Design the chassis tray of a small radio-controlled car, 200,000 a year, for dusty outdoor play. Coordinates in mm: x forward from midway between the axles, y left, z up from the floor. A 51 (across) x 43 x 14.6 battery pack and its plug enter from below, behind a door at z 52.5 that hooks in at x 26 to 28, y ±12 to 18, and is held by an M2.5 screw and nut at (-34.8, 0). A 44 x 38 receiver board, centred at (-3, 0), lies above, its underside at z 75.5, with screws at (-21, -15) and (15, 15). A slide switch, 12.7 x 6.9 x 8, works through the bottom at (39.5, 0). A lid closes the top at z 80, with screws at (51.6, 0), (33, ±15) and (-33.6, ±20.4); the leads of two motors pass out under it at y -5.6, front and rear. All screws but the door's are 2.3 mm tapping screws. Two forks swing on shoulder screws at (45.5, 74) and (-36, 56) in x and z; their arms fill y ±13.6 to ±17.6, and the screws seat at ±13.3. A landing puts 30 N on one pivot. The body shell screws on from each side at (23.5, 74) and (-34.5, 74), against faces at y ±31.4.

The pack must come out downward and the board must go in from above, so the tub is two trays back to back with one 1.5 mm floor between them, at z 69 to 70.5. ABS, injection moulded: the core forms the upper tray, the cavity the battery bay, and two slides the sides with their bosses.

The fork arms decide the plan. The tub is 58.6 mm wide round the pack but narrows to 19.2 mm where the arms pass, which leaves up to 4 mm beside each. These narrow parts are wells: the front one holds the switch, the rear one the door's nut in a hexagonal nest.

Pivot bosses 5.2 mm across bridge from the wells to the forks. At the root, 30 N x 6 mm / 13.8 mm³ = 13 N/mm², well within ABS. Ribs in the bay keep the pack in place and off its plug, and two ledges take the door's hooks.

The blocks on both sides of the front well, which reach y ±12, and the running boards, which reach y ±35, would be about 4 mm thick if they were solid, on 1.5 mm walls, and would sink and cool slowly. So the slides hollow the blocks from the sides, and the cavity hollows the running boards from below, to walls of about 1.5 mm. The pockets in the blocks end blind at y ±9.5, which leaves 1.6 mm of the well's wall: even a 3 x 6.5 mm window right through it would let dust in to the switch and the receiver.

The model, in build123d:

```python
"""Tub."""

from math import cos, radians, sin, sqrt, tan
from build123d import *

CUT = Mode.SUBTRACT
UP = (0, 0, 1)
DOWN = (0, 0, -1)
LEFT = (0, 1, 0)
RIGHT = (0, -1, 0)
SIDES = (-1, 1)
WALL, DRAFT, LEAST_DRAFT = 1.5, 1, 0.7
PILOT = 1.8
BOSS_D = 4.6
SPIGOT_L = 0.7
GLUE_PLAY = 0.06
CORNER_R = WALL / 2
ROOM_R = 1.2
SHUT_LEAN = 3.5  # of windows in which steel shuts on steel


def winding(points):
    return 1 if sum(a[0] * b[1] - b[0] * a[1] for a, b in zip(points, points[1:] + points[:1])) > 0 else -1


def outline(points, r=0, on=Plane.XY, only=None):
    """A sketch of a polygon whose corners, or only some of them, have the radius r."""
    with BuildSketch(on) as sketch:
        Polygon(*points[::winding(points)], align=None)
        if r:
            fillet([sketch.vertices().sort_by_distance(corner)[0] for corner in only] if only else sketch.vertices(), r)
    return sketch.sketch


def oblong(u0, u1, v0, v1):
    return [(u0, v0), (u1, v0), (u1, v1), (u0, v1)]


def symmetric(half, axis=0):
    """Completes an outline by its mirror image about the first or second axis."""
    image = [(u, -v) if axis == 0 else (-u, v) for u, v in reversed(half) if (v, u)[axis]]
    return [*half, *image]


def inset(points, by):
    """The polygon that lies a distance inside another."""
    turn, corners = winding(points), []
    for before, corner, after in zip(points[-1:] + points[:-1], points, points[1:] + points[:1]):
        m, n = (Vector(a[1] - b[1], b[0] - a[0]).normalized() * turn for a, b in ((before, corner), (corner, after)))
        step = (m + n) * (by / (1 + m.dot(n)))
        corners.append((corner[0] + step.X, corner[1] + step.Y))
    return corners


def pad(points, start, end, r=0, draft=DRAFT, mode=Mode.ADD, on=Plane.XY):
    """Extrudes a polygon from one level to another; it narrows on the way by the draft."""
    face = outline(points, r, on.offset(start)).face()
    return extrude(face if end > start else -face, abs(end - start), taper=draft, mode=mode)


def block(points, start, end, edge, r=0, draft=DRAFT, mode=Mode.ADD):
    """A drafted pad whose far edges are rounded, or chamfered if r is 0."""
    with BuildPart() as solid:
        pad(points, start, end, r, draft)
        (fillet if r else chamfer)(solid.edges().group_by(Axis.Z)[-1 if end > start else 0], edge)
    return add(solid.part, mode=mode)


def inside_corners(where=lambda x, y, z: True):
    """The edges, by the place of their middles, at which the part's faces meet in a sharp inside corner."""
    sides = {}
    for face in solid().faces():
        for edge in face.edges():
            if where(*(edge @ 0.5)):
                sides.setdefault(edge, []).append((face.normal_at(edge @ 0.5), edge % 0.5))
    shared = {edge: pair for edge, pair in sides.items() if len(pair) == 2}
    return [edge for edge, ((one, along), (other, _)) in shared.items() if one.get_angle(other) > 55 and one.cross(along).dot(other) > 0]


def cones(places, way, d, length, draft=LEAST_DRAFT, tip=None):
    tip = d - 2 * length * tan(radians(draft)) if tip is None else tip
    planes = [Plane(place, z_dir=way) for place in places]
    return [Solid.make_cone(d / 2, tip / 2, length, p) if tip != d else Solid.make_cylinder(d / 2, length, p) for p in planes]


def posts(places, way, d, length, draft=LEAST_DRAFT, tip=None, mode=Mode.ADD):
    """Round bosses, pegs or holes that narrow along way."""
    return add(cones(places, way, d, length, draft, tip), mode=mode)


def holes(places, way, d, depth, lead=0.3, draft=0):
    """Cored holes with a lead-in; d is their size half way down."""
    d += depth * tan(radians(draft))
    mouths = cones(places, way, d + 2 * lead, lead, tip=d) if lead else []
    add(cones(places, way, d, depth, draft) + mouths, mode=CUT)


def pilots(places, way, depth):
    holes(places, way, PILOT, depth, lead=0.2, draft=LEAST_DRAFT)


def spigots(places, way, depth):
    """Spigots on a joint face, each with a pilot hole that runs along way."""
    against = -Vector(way)
    posts(places, against, 3.8, SPIGOT_L, tip=3.4)
    pilots([Vector(p) + against * SPIGOT_L for p in places], way, depth + SPIGOT_L)


def screw_bosses(places, way, height, depth=7):
    """Bosses that run from a joint face along way, each with a spigot and a pilot hole."""
    posts([Vector(p) + Vector(way) * height for p in places], -Vector(way), BOSS_D + 0.2, height)
    spigots(places, way, depth)


def flip(point):
    return point[0], -point[1], *point[2:]


def pair(*points):
    """The points on the left side, and their twins on the right."""
    return [twin for point in points for twin in (tuple(point), flip(point))]


def polar(r, angle):
    return r * cos(radians(angle)), r * sin(radians(angle))


def mirrored(part):
    with BuildPart() as twin:
        add(part)
        mirror(about=Plane.XZ, mode=Mode.REPLACE)
    return twin.part


PANEL_SCREWS = [(36.6, 99.4), (-48.4, 106), (23.5, 74), (-34.5, 74)]  # the lower two go on into the tub
BOSS_IN = 31.5  # inner face of the body shell's bosses
SHOULDER_L = 4.6
PIVOT_THREAD = 5
FRONT_PIVOT = (45.5, 74)
REAR_PIVOT = (-36, 56)
FORK_Y = 15.6
FORK_SEAT_Y = FORK_Y - SHOULDER_L / 2
TUB_BOTTOM, BAY_TOP, TUB_TOP, TUB_Y, WELL_Y, NOSE_X = 52.5, 69, 80, 29.3, 9.6, 50
TUB_FLOOR = BAY_TOP + WALL
TRAY = symmetric([(-40.3, WELL_Y), (-40, TUB_Y), (19, TUB_Y), (30, 21), (40, 21), (40.2, WELL_Y), (NOSE_X, WELL_Y)])
SKIRT = symmetric([(-40.3, WELL_Y), (-31.3, WELL_Y), (-31, 26), (-28, TUB_Y), (19, TUB_Y), (30, 21), (30.2, WELL_Y), (NOSE_X, WELL_Y)])
BAY = symmetric([(-29.3, 25.3), (-27.3, 27.6), (18.4, 27.6), (28.3, 20.1)])
WELLS = [oblong(30.2, 48.5, -8.1, 8.1), oblong(-38.5, -30.9, -8.1, 8.1)]
STEP = [(TUB_Y - 1, -27.5, 19.5, 52.7, 57), (35, -21.5, 10, 53.3, 56.2)]  # y, from x, to x, bottom, top
STEP_ROOM = [(-24.7, 29.1), (15.7, 29.1), (9.5, 33.5), (-20.8, 33.5)]  # x, y of the hollow under a running board
STEP_ROOF = [(29, 52), (34, 52), (34, 54.8), (29, 55.4)]  # y, z: the hollow's roof slopes with the board's top
JAW, JAW_Y = [(29.6, 52.8), (48.4, 52.8), (48.4, 63.5), (29.6, 65.5)], 12
JAW_POCKET = [(30.1, 54.3), (46.9, 54.3), (46.9, 62.1), (30.1, 63.9)]  # at the rear the bay's own wall bounds it
NOSE_SCREW, LID_SCREWS = (NOSE_X + 1.6, 0), pair((-33.6, 20.4), (33, 15))  # the nose's screw holds the lid's front end down
PACK, PACK_X = (43, 51, 14.6), -3.8  # three AA-size cells in a sleeve
HOOK_Y, DOOR_SCREW = (12, 18), (-34.8, 0)
CAPTIVE_D = 2.5
NUT_FLATS = 5
NUT_H = 2
LEDGE_X, LEDGE_TOP = (26.2, 28.3), TUB_BOTTOM + WALL  # the ledges for the door's hooks
SWITCH_AT = (39.5, 0, TUB_BOTTOM + WALL)
SWITCH = (12.7, 6.9, 8)
RECEIVER_Z = 75.5
RECEIVER_SCREWS = [(-18, -15), (18, 15)]
RECEIVER_X = -3
BAY_LEAD_HOLE = oblong(17.9, 24, -20.6, -12.4)
GRIP_Y, GRIP_H = -5.6, 1.8
LEAD_GRIPS = [oblong(x0, x1, GRIP_Y - 1.3, GRIP_Y + 1.3) for x0, x1 in ((47.5, 52.8), (-41.3, -37.5))]  # notches that the lid closes over the motors' leads


def ledge_window(s, z):
    """Section of the way by which steel reaches a ledge; its three sides that stand free in the bay lean for the shut-off."""
    free, walled = ((z - LEDGE_TOP) * tan(radians(angle)) for angle in (SHUT_LEAN, LEAST_DRAFT))
    return oblong(LEDGE_X[0] - free, LEDGE_X[1] + walled, s * (HOOK_Y[0] + 0.2 - free), s * (HOOK_Y[1] - 0.2 + free))


def tub_wells(mode):
    for well in WELLS:
        block(well, TUB_TOP, TUB_BOTTOM + WALL, CORNER_R, r=ROOM_R, draft=LEAST_DRAFT, mode=mode)


def ledge_windows(mode):
    for s in SIDES:
        loft([outline(ledge_window(s, z), on=Plane.XY.offset(z)) for z in (LEDGE_TOP, TUB_FLOOR)], ruled=True, mode=mode)


def beside_skirt():
    """The space under the tray's left side, drafted for the slide and rounded along the skirt."""
    inner, outer = WELL_Y - 4, TUB_Y + 4
    section = [(inner, BAY_TOP), (outer, BAY_TOP + 0.4), (outer, TUB_BOTTOM), (inner, TUB_BOTTOM)]
    with BuildPart() as space:
        pad(section, -48, 58, draft=0, on=Plane.YZ)
        pad(SKIRT, TUB_TOP, TUB_BOTTOM, r=1.5, draft=LEAST_DRAFT, mode=CUT)
        fillet([edge for edge in space.faces().sort_by(Axis.Z)[-1].edges() if -45 < edge.center().X < 55 and edge.center().Y < TUB_Y], CORNER_R)
        pad(section, -48, SKIRT[0][0] + 2, draft=0, on=Plane.YZ)  # the radius stops short of the rear corner
    return space.part


beside = beside_skirt()
with BuildPart() as tub:
    pad(TRAY, TUB_TOP, BAY_TOP - 1, r=1.5, draft=LEAST_DRAFT)
    add([beside, mirrored(beside)], mode=CUT)
    pad(SKIRT, TUB_TOP, TUB_BOTTOM, r=1.5, draft=LEAST_DRAFT)
    for s in SIDES:
        loft([outline(oblong(*row[1:]), on=Plane.XZ.offset(-s * row[0])) for row in STEP], ruled=True)
    fillet(inside_corners(lambda x, y, z: STEP[1][4] < z < STEP[0][4]), CORNER_R)
    with BuildPart():  # what stands out from the sides
        for s, way in zip(SIDES, (RIGHT, LEFT)):
            for k in range(13):  # tread of the running board
                pad(oblong(-17 + 2 * k, -16 + 2 * k, 56, 57.3), -s * (TUB_Y - 0.6), -s * 33.6, draft=3, on=Plane.XZ)
            pad(JAW, -s * (WELL_Y - 0.6), -s * JAW_Y, draft=2, on=Plane.XZ)
            posts([(x, s * (WELL_Y - 0.6), z) for x, z in (FRONT_PIVOT, REAR_PIVOT)], way, 5.2, FORK_SEAT_Y - WELL_Y + 0.6, draft=1)
            for x, z in PANEL_SCREWS[2:]:
                posts([(x, s * 23, z)], way, 5, BOSS_IN - 0.1 - 23)
                pad(oblong(x - 1.8, x + 1.8, z - 4.1, z - 2.7), -s * 24, -s * (BOSS_IN + 1.4), draft=0, on=Plane.XZ)  # the body shell rests on it
                pad(oblong(x - 1.2, x + 1.2, z - 3, z - 2), -s * 24, -s * (BOSS_IN - 0.1), draft=0, on=Plane.XZ)
    for room, start, end in ((inset(symmetric(TRAY[:6]), WALL), TUB_TOP, TUB_FLOOR), (BAY, TUB_BOTTOM, BAY_TOP)):
        block(room, start, end, CORNER_R, r=ROOM_R, draft=LEAST_DRAFT, mode=CUT)
    tub_wells(CUT)
    for s, way in zip(SIDES, (LEFT, RIGHT)):
        x = PANEL_SCREWS[3][0]
        pad(oblong(x - 2.1, x + 2.1, s * 25, s * (TUB_Y - 1)), TUB_FLOOR - 0.2, 76.5)
        pilots([(x, s * (BOSS_IN - 0.1), z) for x, z in PANEL_SCREWS[2:]], way, 5.7)
        pilots([(x, s * FORK_SEAT_Y, z) for x, z in (FRONT_PIVOT, REAR_PIVOT)], way, PIVOT_THREAD + 1)
        pad(JAW_POCKET, -s * (JAW_Y + 0.5), -s * (WELL_Y - 0.1), draft=1, on=Plane.XZ, mode=CUT)  # blind, to keep dust out of the well
        under_roof = pad([(s * y, z) for y, z in STEP_ROOF], -26, 17, draft=0, on=Plane.YZ, mode=Mode.PRIVATE)
        add(under_roof & pad([(x, s * y) for x, y in STEP_ROOM], TUB_BOTTOM, STEP[1][4], mode=Mode.PRIVATE), mode=CUT)
    with BuildPart():  # ribs round the pack, and the ledges
        for s in SIDES:
            pad(oblong(PACK_X - PACK[0] / 2 - 4.6, PACK_X - PACK[0] / 2 - 0.2, s * 7.4, s * 8.6), BAY_TOP + 0.2, TUB_BOTTOM + 3, draft=LEAST_DRAFT)
            pad(oblong(-24, 16, s * 14.4, s * 15.6), BAY_TOP + 0.2, TUB_BOTTOM + PACK[2] + 0.2, draft=0)
            pad(oblong(LEDGE_X[0] + 0.1, LEDGE_X[1] + 0.5, s * (HOOK_Y[0] + 0.3), s * (HOOK_Y[1] - 0.3)), TUB_BOTTOM, LEDGE_TOP, draft=0)
        x = PACK_X + PACK[0] / 2
        pad(oblong(x + 0.2, x + 1.5, -4, 4), BAY_TOP + 0.2, TUB_BOTTOM + PACK[2] / 2 - 1, draft=LEAST_DRAFT)  # keeps the pack off the plug
    ledge_windows(CUT)
    x, _, z = SWITCH_AT
    pocket = oblong(x - SWITCH[0] / 2, x + SWITCH[0] / 2, -SWITCH[1] / 2, SWITCH[1] / 2)
    pad(inset(pocket, -1.2), z - 0.2, z + 3, draft=0)
    pad(inset(pocket, -GLUE_PLAY / 2), z, z + 3, draft=0, mode=CUT)
    pad(oblong(x - 4.5, x + 4.5, -2, 2), TUB_BOTTOM, z, draft=0, mode=CUT)
    pad(oblong(WELLS[1][0][0] - 0.2, WELLS[1][1][0] + 0.2, -4.2, 4.2), z - 0.2, z + NUT_H + 0.5, draft=0)
    nest = [(DOOR_SCREW[0] + u, DOOR_SCREW[1] + v) for u, v in (polar((NUT_FLATS - 0.08) / sqrt(3), 30 + 60 * k) for k in range(6))]
    pad(nest, z, z + NUT_H + 0.5, draft=0, mode=CUT)
    pad(inset(nest, -0.3), z + NUT_H + 0.5, z + NUT_H + 0.1, draft=35, mode=CUT)
    holes([(*DOOR_SCREW, TUB_BOTTOM)], UP, CAPTIVE_D + 0.3, WALL)
    pad(oblong(NOSE_X - 1, NOSE_X + 1.7, -8, 8), TUB_TOP, TUB_TOP - 6, r=0.8)
    posts([(*NOSE_SCREW, TUB_TOP)], DOWN, 5.4, 8.6)
    screw_bosses([(*NOSE_SCREW, TUB_TOP)], DOWN, 8)
    screw_bosses([(x, y, TUB_TOP) for x, y in LID_SCREWS], DOWN, TUB_TOP - TUB_FLOOR + 0.2)
    for grip in LEAD_GRIPS:
        pad(grip, TUB_TOP, TUB_TOP - GRIP_H, draft=3, mode=CUT)
    posts([(RECEIVER_X + x, y, TUB_FLOOR - 0.2) for x, y in RECEIVER_SCREWS], UP, BOSS_D, RECEIVER_Z - TUB_FLOOR + 0.2)
    posts([(RECEIVER_X + x, -y, TUB_FLOOR - 0.2) for x, y in RECEIVER_SCREWS], UP, 3, RECEIVER_Z - TUB_FLOOR + 0.2)
    pilots([(RECEIVER_X + x, y, RECEIVER_Z) for x, y in RECEIVER_SCREWS], DOWN, 5.4)
    pad(BAY_LEAD_HOLE, TUB_FLOOR, BAY_TOP, r=0.6, draft=0, mode=CUT)

result = tub.part
```
